- Drives the first gear stage of a robot's forearm roll from a servo motor.
- Mating gear: module 2, 96 teeth, 20° pressure angle, spur, 126 mm between centres.
- Datum: the shoulder on the motor shaft. The mating gear's teeth lie from 16 to 34 mm beyond it.
- Shaft: Ø22, ending 34 mm from the shoulder, with an M6 thread in its end. Its 6 × 6 × 28 key is centred 17 from the shoulder and stands 13.5 from the axis.
- A 30 mm washer under the end screw must clamp the part against the shoulder.
- It enters with the motor through a Ø74 opening.
- Torque 10 N m, 25 at peak, reversing; up to 3,000 rpm, in grease.
- 200 a year.

Centre distance and module fix the teeth: 2 × 126 / 2 − 96 = 30. The tip diameter is then 64, which passes the 74 mm opening.

At 25 N m the tooth force is 25 / 0.030 = 833 N over 18 mm of face. That is light for bending, but the flanks run fast and reverse all day, so I take 16MnCr5, hobbed, case-hardened and ground. The teeth are thinned slightly for backlash.

They run the full 35 mm length, which lets the hob pass straight through. That length also ends 1 mm beyond the shaft, so the washer bears on the pinion and not on the shaft end. The keyway is 6.02 wide, with 0.3 mm over the key. From its floor to the tooth root 13.7 mm of steel remain. A 0.5 mm lead-in helps the bore on to the shaft.

CAD program (build123d, mm):

```python
"""J4 pinion."""

import math
from collections import namedtuple
from build123d import *

def level(z, x=0, y=0):
    """A plane that looks up."""
    return Plane((x, y, z), (1, 0, 0), (0, 0, 1))


def polar(r, angle, about=(0, 0)):
    return about[0] + r * math.cos(math.radians(angle)), about[1] + r * math.sin(math.radians(angle))


Motor = namedtuple("Motor", "frame stator brake cap_d cap pilot face_ring pcd screw flange shaft step_d step length key end_screw plugs torque kg")
MIDDLE = Motor(130, 120, 45, 90, 30, 110, 116, 145, 8, 12, 22, 25, 14, 48, (6, 6, 28), 6, (24, 16), 10, 10)
KEY_DEPTH = {10: 5, 6: 3.5}  # in the shaft, DIN 6885
Stage = namedtuple("Stage", "module gear pinion width pinion_length bore bearing flange pcd screw angle")
J4_STAGE = Stage(2, 96, 30, 18, 35, 64, (75, 95, 10), 128, 110, 6, 22)
BACKLASH = 0.12
PINION_LEAD = 0.5


def turned(points):
    """A solid of revolution about z through (radius, z) points."""
    return Solid.revolve(Face(Wire.make_polygon([(r, 0, z) for r, z in points])), 360, Axis.Z)


def slab(plane, face, height, edge=0, taper=0, both=False):
    """A face drawn on a plane and raised (or sunk, by a negative height), with its far edges rounded, or those of both ends."""
    with BuildPart() as part:
        extrude(face, amount=abs(height), dir=(0, 0, 1), taper=taper)
        if edge:
            ends = part.faces().filter_by(Plane.XY).sort_by(Axis.Z)
            fillet([e for f in (ends if both else ends[-1:]) for e in f.edges()], edge)
    return plane.location * (part.part.solid() if height > 0 else part.part.solid().mirror(Plane.XY))


def hub_keyway(motor):
    """Width of a hub's keyway, and how far its floor lies from the axis."""
    return motor.key[0] + 0.02, motor.shaft / 2 - KEY_DEPTH[motor.key[0]] + motor.key[1] + 0.3


def gear_outline(module, teeth):
    """Involute teeth of 20 degrees; the first stands on the x axis."""
    pitch, pressure = module * teeth / 2, math.radians(20)
    base, tip, root = pitch * math.cos(pressure), pitch + module, pitch - 1.25 * module
    involute = lambda r: (lambda a: math.tan(a) - a)(math.acos(min(base / r, 1)))
    half = lambda r: math.degrees((math.pi * module / 2 - BACKLASH) / (2 * pitch) + involute(pitch) - involute(r))
    radii, edges = (max(base, root), pitch - 0.15 * module, tip), []
    for k in range(teeth):
        up, down = ([polar(r, 360 * k / teeth + way * half(r)) for r in radii] for way in (-1, 1))
        foot = [polar(root, 360 * k / teeth + way * half(root)) for way in (-1, 1)]
        edges += [Edge.make_three_point_arc(*up), Edge.make_line(up[-1], down[-1]), Edge.make_three_point_arc(*down[::-1]), Edge.make_line(foot[1], polar(root, 360 * (k + 1) / teeth - half(root)))]
        edges += [Edge.make_line(foot[0], up[0]), Edge.make_line(down[0], foot[1])] if base > root else []
    return Face(Wire(edges))


def keyed_bore(motor):
    width, far = hub_keyway(motor)
    with BuildSketch() as bore:
        Circle(motor.shaft / 2)
        with Locations((far / 2, 0)):
            Rectangle(far, width)
    return bore.face()


stage = J4_STAGE
motor = MIDDLE

with BuildPart() as gear:
    extrude(gear_outline(stage.module, stage.pinion), amount=stage.pinion_length, dir=(0, 0, 1))
    add([slab(level(0), keyed_bore(motor), stage.pinion_length), turned([(0, 0), (motor.shaft / 2 + PINION_LEAD, 0), (motor.shaft / 2, PINION_LEAD), (0, PINION_LEAD)])], mode=Mode.SUBTRACT)

result = gear.part
```
